- Floor of an outdoor drive head, on top of a post.
- Datum: the vertical shaft's axis; z = 0 under the floor. Sizes in mm.
- Post: PVC, 22 across, top at z = -12, gripped over 18; a 2.9 screw from each side, along x, at z = -22.
- 626 bearing, z = -3 to 3; below it a 16 × 5 shaft seal.
- Reed switch, 5 × 17, upright at (0, 17), foot at z = -19.
- Screwed on at z = 11: motor bracket (±31, -10 and 11), board (±37, -75 and -29).
- Bearing plate: screws at (±17.5, 0), z = 3.
- Battery, 70 × 38 × 19, centred at y = 60, underside at z = -23, kept dry; strap screws (±46.5, 60), z = -17.
- Cover: 128 × 178, skirt edge at z = 17.3; screwed from below at (±50, -77.5 and 74.5), z = 48. Its seals: a 3 × 1 O-ring round each screw, and a sponge gasket pressed up to z = 21 by the base's rim.
- 16 mm power switch at (-47, -6).
- Mesh vent and drain, 12 across, stuck inside over a hole at (47, 46), z = -25.
- Shaft thrust: 290 N up, 470 N down.
- Sun, rain, IP44. 3,000 a year.

So many seats in one piece, at 3,000 a year, justify a mould. ASA stands sunlight and can be cemented to the PVC post.

The tub is 130 × 180 mm, with a 3 mm floor, 4 mm walls and 1° of draft. At the back it drops 28 mm into a pocket, where ribs hold the battery 2 mm off the floor and a 3 mm hole drains. The two cradle ribs on the shaft's side of the battery are 6.5 mm long, against 8 mm at the back: at 8 mm, their feet would break out through the pocket's sloping wall by up to 1 mm. At 6.5 mm they stop 0.5 mm inside its outer face. Bosses and hollow towers rise to the heights of what they carry, so their screws go in straight.

Rain is turned away at the rim. A ledge slopes outward under the cover's skirt, and a tongue stands up inside it.

The shaft's hub is joined to the post's socket below. Bearing and seal seats are moulded up to 0.3 mm small in radius and bored together, since moulding alone wouldn't keep them true. The 470 N rests on the ring between the two bores at under 10 MPa. The post's socket tapers from 22.4 to 22.05 mm, which leaves the post's end only 0.05 mm of play while the cement sets.

The model, in FreeCAD:

```python
"""Head base of a water gate.

Under the post, a frame staked in mud holds a hose, which a bar pinches shut; the shaft drives the bar through a nut with a magnet.
The heights of frame, bar and nut serve here only to place the reed switch, which is the home switch.
"""

import math

import FreeCAD as App
import Part
from FreeCAD import Vector

HEIGHT = 1500
TEE_D = 29
TEE_ARM = 43
TEE_SOCKET = 30
TEE_MOUTH = 22.4
TEE_STOP = TEE_ARM - TEE_SOCKET
RISE = 180
POST_FREE, HEAD_H, ANTENNA_H = 144, 64, 165
STAKE_DEEP = HEIGHT - ANTENNA_H - HEAD_H - POST_FREE - RISE - 2 * TEE_ARM  # in the mud under the frame
BOTTOM_Z = STAKE_DEEP + TEE_ARM
CROSSBAR_Z = BOTTOM_Z + RISE
FRAME_TOP = CROSSBAR_Z + TEE_ARM
SPIGOT_Z = 7.5
BUSH_WEB = 2
BUSH_Z = CROSSBAR_Z + SPIGOT_Z + 0.2
BUSH_SEAT = CROSSBAR_Z + TEE_STOP - BUSH_Z
STROKE, SHUT = 130, -13  # the working stroke, and its lower end from where the bar stands
OPEN = SHUT + STROKE  # the home switch ends the stroke here
OVERTRAVEL = 8  # the nut runs on past shut while the frame gives under the pinch
NUT_L = 18
HOME_MAGNET_T = 3
NUT_Z = BUSH_Z + BUSH_SEAT + BUSH_WEB - SHUT + OVERTRAVEL
HEAD_Z = FRAME_TOP + POST_FREE
HEAD_W, HEAD_L, HEAD_R = 130, 180, 13
DRAFT, FLOOR, EDGE_R = 1, 3, 2
SEAM_Z, LEDGE_RISE, BASE_WALL = 16, 1, 4  # the base's ledge stands proud of the cover and slopes outward
TONGUE_IN, TONGUE_Z = 2.4, 21  # the tongue rises from the ledge inside the cover's skirt
DRIP_L, DRIP_Z, DRIP_OUT = 100, 7, 1  # a ridge across the back
DRIP_LEAN = 5  # the mould's halves shut on each other along the ridge's ends
POCKET_H, POCKET_Y, POCKET_FOOT_Y = 28, 19, 35
KEEL_W, KEEL_Y, KEEL_H, KEEL_R = 54, -20, 12, 10
NECK_H, NECK_SCREW_UP, NECK_ROOT = 18, 8, 22.05  # the post's taper socket
NECK_SCREW_Z = NECK_SCREW_UP - KEEL_H - NECK_H
COVER_WALL = 2.5
TOWERS = [(x, y) for x in (-50, 50) for y in (-77.5, 74.5)]
TOWER_Z, TOWER_D, TOWER_BORE = 48, 10.5, 6.5
RING_SEAT_D = 5.3
RING_SEAT = 0.8
BOSS_D, PILOT, PILOT_DEEP, BOSS_Z, RIB = 6.5, 2.3, 9, 11, 1.6  # for 2.9 tapping screws
CLEAR_3 = 3.4
SWITCH_AT, SWITCH_HOLE = (-47, -6), 16.2
VENT_AT = (47, 46)
VENT_HOLE = 3
SEAL_OD = 16
SHAFT_HOLE = 10
BEARING_D = 19
BEARING_W = 6
HUB_D = 24
SEAL_Z, BEARING_Z, SEAT_STOCK = FLOOR - KEEL_H, FLOOR - BEARING_W, 0.3  # both seats are bored after moulding
PLATE_SCREW_X = 17.5
REED_D, REED_L, REED_Y, REED_REACH, WELL_D = 5, 17, 17, 7, 9.5  # the home switch closes when the nut's magnet is REED_REACH under its middle
REED_Z = NUT_Z + NUT_L - HOME_MAGNET_T / 2 + OPEN - HEAD_Z + REED_REACH - REED_L / 2
BRACKET_SCREWS = [(x, y) for x in (-31, 31) for y in (-10, 11)]
PACK_W = 38
PACK_Y = 60
PACK_LIFT = 2  # on ribs, off the pocket's floor
PACK_Z = FLOOR - POCKET_H + PACK_LIFT
STRAP_SCREW_X = 46.5
CRADLE_X = 20
CRADLE_H = 9
BOARD_Y = -52
BOARD_SCREWS = [(x, y) for x in (-37, 37) for y in (-23, 23)]
SLOPE = math.tan(math.radians(DRAFT))


def turned(*profile):
    """A solid of revolution about z through (radius, z) corners."""
    points = [Vector(r, 0, z) for r, z in profile]
    face = Part.Face(Part.makePolygon(points + points[:1]))
    return face.revolve(Vector(0, 0, 0), Vector(0, 0, 1), 360)


def tapered(d, z0, z1, draft=DRAFT, at=(0, 0, 0)):
    """A round boss or core pin that is d across at z0 and grows by its draft toward z1."""
    height = abs(z1 - z0)
    return Part.makeCone(d / 2, d / 2 + height * math.tan(math.radians(draft)), height,
                         Vector(*at) + Vector(0, 0, z0), Vector(0, 0, 1 if z1 > z0 else -1))


def rounded(length, width, radius, centre):
    """The wire of a level rectangle with round corners."""
    arcs = [Part.makeCircle(radius, centre + Vector(i * (length / 2 - radius), j * (width / 2 - radius), 0), Vector(0, 0, 1), angle, angle + 90)
            for i, j, angle in ((1, 1, 0), (-1, 1, 90), (-1, -1, 180), (1, -1, 270))]
    edges = []
    for n, arc in enumerate(arcs):
        edges += [Part.makeLine(arcs[n - 1].Vertexes[-1].Point, arc.Vertexes[0].Point), arc]
    return Part.Wire(edges)


def outline(inset, z):
    """The head's outline, inset, at z."""
    return rounded(HEAD_W - 2 * inset, HEAD_L - 2 * inset, HEAD_R - inset, Vector(0, 0, z))


def drafted(inset, z0, z1):
    """The head's outline, inset, drawn from z0 to z1 and narrowing on the way."""
    return Part.makeLoft([outline(inset, z0), outline(inset + abs(z1 - z0) * SLOPE, z1)], True, True)


def rib(length, width, z0, z1, draft=DRAFT, at=(0, 0)):
    wires = []
    for z in (z0, z1):
        inset = abs(z - z0) * math.tan(math.radians(draft))
        x, y = length / 2 - inset, width / 2 - inset
        wires.append(Part.makePolygon([Vector(at[0] + i * x, at[1] + j * y, z) for i, j in ((-1, -1), (1, -1), (1, 1), (-1, 1), (-1, -1))]))
    return Part.makeLoft(wires, True, True)


def crosswise(half, *profile):
    """A bar along x, half to each side, through (y, z) corners."""
    points = [Vector(-half, y, z) for y, z in profile]
    return Part.Face(Part.makePolygon(points + points[:1])).extrude(Vector(2 * half, 0, 0))


def base_body(wall, floor, radius):
    """The base's tub, with battery pocket and keel, inset by wall and floor: the skin, or the room inside."""
    lean, top = floor * math.tan(math.radians(30)), TONGUE_Z if wall else SEAM_Z
    tub = drafted(wall - (top - SEAM_Z) * SLOPE, top, floor - POCKET_H)
    tub = tub.cut(crosswise(HEAD_W, (-HEAD_L, floor), (-HEAD_L, -2 * POCKET_H), (POCKET_FOOT_Y + lean, -2 * POCKET_H),
                            (POCKET_FOOT_Y + lean, floor - POCKET_H), (POCKET_Y + lean, floor)))
    # all round the underside, but not where the floor turns down into the pocket
    tub = tub.makeFillet(radius, [e for e in tub.Edges if all(v.Z < floor + 0.01 for v in e.Vertexes)
                                  and abs(e.CenterOfMass.y - POCKET_Y - lean) > 0.1])

    length, width, corner = KEEL_W - 2 * floor, PACK_Y - KEEL_Y - 2 * floor, KEEL_R - floor
    middle, inset = (KEEL_Y + PACK_Y) / 2, (KEEL_H + radius) * SLOPE
    keel = Part.makeLoft([rounded(length, width, corner, Vector(0, middle, floor + radius)),
                          rounded(length - 2 * inset, width - 2 * inset, corner - inset, Vector(0, middle, floor - KEEL_H))], True, True)
    keel = keel.makeFillet(radius, [e for e in keel.Edges if e.CenterOfMass.z < floor - KEEL_H + 0.01])
    return tub.fuse(keel)


def drip_wedge():
    """All that lies between the leaning ends of the ridge."""
    return rib(DRIP_L, 2 * HEAD_L, SEAM_Z, 0, DRIP_LEAN)


def tower_foot(y):
    return -POCKET_H if y > POCKET_Y else 0


BOARD_POSTS = [(x, BOARD_Y + y) for x, y in BOARD_SCREWS]

neck, back, pocket = -KEEL_H - NECK_H, HEAD_L / 2, FLOOR - POCKET_H
base = base_body(0, 0, EDGE_R + 1)

# ledge and tongue
base = base.fuse(Part.makeLoft([outline(0, SEAM_Z), outline(TONGUE_IN, SEAM_Z + LEDGE_RISE)], True, True))
base = base.fuse(drafted(TONGUE_IN, SEAM_Z + LEDGE_RISE, TONGUE_Z))
base = base.cut(base_body(BASE_WALL, FLOOR, 1))

# ridge across the back
ridge = crosswise(HEAD_W / 2, (back - 1, SEAM_Z), (back, SEAM_Z), (back + (SEAM_Z - DRIP_Z - 1) * SLOPE, DRIP_Z + 1),
                  (back + DRIP_OUT, DRIP_Z), (back - 1, DRIP_Z - 3))
base = base.fuse(ridge.common(drip_wedge()))

# socket for the post, well for the home switch, and hub for seal and bearing
base = base.fuse(tapered(TEE_D - 0.6, neck, 1 - KEEL_H))
base = base.cut(turned((0, -KEEL_H), (NECK_ROOT / 2, -KEEL_H), (TEE_MOUTH / 2, neck + 0.6), (TEE_MOUTH / 2 + 0.6, neck), (0, neck)))
base = base.fuse(tapered(WELL_D, REED_Z - COVER_WALL, 1 - KEEL_H, at=(0, REED_Y, 0)))
base = base.cut(tapered(REED_D + 0.1, REED_Z, SEAL_Z, at=(0, REED_Y, 0)))
base = base.fuse(tapered(HUB_D, FLOOR, SEAL_Z - 1))
base = base.fuse(rib(KEEL_W - FLOOR, RIB + 0.4, SEAL_Z - 1, FLOOR - 1))
for x in (-PLATE_SCREW_X, PLATE_SCREW_X):
    base = base.fuse(tapered(BOSS_D, FLOOR, SEAL_Z - 1, at=(x, 0, 0)))
    base = base.cut(tapered(PILOT, SEAL_Z, FLOOR, 0.5, at=(x, 0, 0)))
base = base.cut(turned((0, -KEEL_H), (SHAFT_HOLE / 2, -KEEL_H), (SHAFT_HOLE / 2, SEAL_Z), (SEAL_OD / 2 - SEAT_STOCK, SEAL_Z),
                       (SEAL_OD / 2 - SEAT_STOCK / 2, BEARING_Z - 0.7), (SEAL_OD / 2 + 0.3, BEARING_Z),
                       (BEARING_D / 2 - SEAT_STOCK, BEARING_Z), (BEARING_D / 2 - SEAT_STOCK / 2, FLOOR - 0.7),
                       (BEARING_D / 2 + 0.4, FLOOR), (0, FLOOR)))

# bosses for bracket, board and battery strap
bosses = [(x, y, 0) for x, y in BRACKET_SCREWS + BOARD_POSTS] + [(x, PACK_Y, -POCKET_H) for x in (-STRAP_SCREW_X, STRAP_SCREW_X)]
base = base.fuse([tapered(BOSS_D, BOSS_Z, FLOOR - 1, at=at) for at in bosses])
base = base.cut([tapered(PILOT, BOSS_Z - PILOT_DEEP, BOSS_Z, 0.5, at=at) for at in bosses])

# ribs that cradle the battery
ribs = []
for way, length in ((-1, 6.5), (1, 8)):  # the front ones are shorter, so that their feet stay within the sloping wall
    for x in (-CRADLE_X, CRADLE_X):
        ribs.append(rib(RIB + 0.4, length, pocket - 1, PACK_Z + CRADLE_H, at=(x, PACK_Y + way * (PACK_W / 2 + 0.1 + length / 2))))
for x in (-CRADLE_X / 2, CRADLE_X / 2):
    ribs.append(rib(RIB + 0.4, PACK_W, pocket - 1, PACK_Z, at=(x, PACK_Y)))
base = base.fuse(ribs)

# hollow towers for the cover's screws
for x, y in TOWERS:
    at = (x, y, 0)
    base = base.fuse(tapered(TOWER_D, TOWER_Z, tower_foot(y) + 1, at=at))
    base = base.cut(tapered(TOWER_BORE, TOWER_Z - COVER_WALL, tower_foot(y), at=at))
    base = base.cut(tapered(CLEAR_3, TOWER_Z, TOWER_Z - COVER_WALL, at=at))
    base = base.cut(tapered(RING_SEAT_D, TOWER_Z - RING_SEAT, TOWER_Z, at=at))
for at, d in (((*SWITCH_AT, 0), SWITCH_HOLE), ((*VENT_AT, -POCKET_H), VENT_HOLE)):
    base = base.cut(tapered(d, FLOOR, 0, at=at))

for d, z in ((SEAL_OD, SEAL_Z), (BEARING_D, BEARING_Z)):
    base = base.cut(Part.makeCylinder(d / 2, FLOOR - z, Vector(0, 0, z)))
base = base.cut(Part.makeCylinder(PILOT / 2, TEE_D + 2, Vector(-(TEE_D + 2) / 2, 0, NECK_SCREW_Z), Vector(1, 0, 0)))

result = base.removeSplitter()
Part.show(result)
```
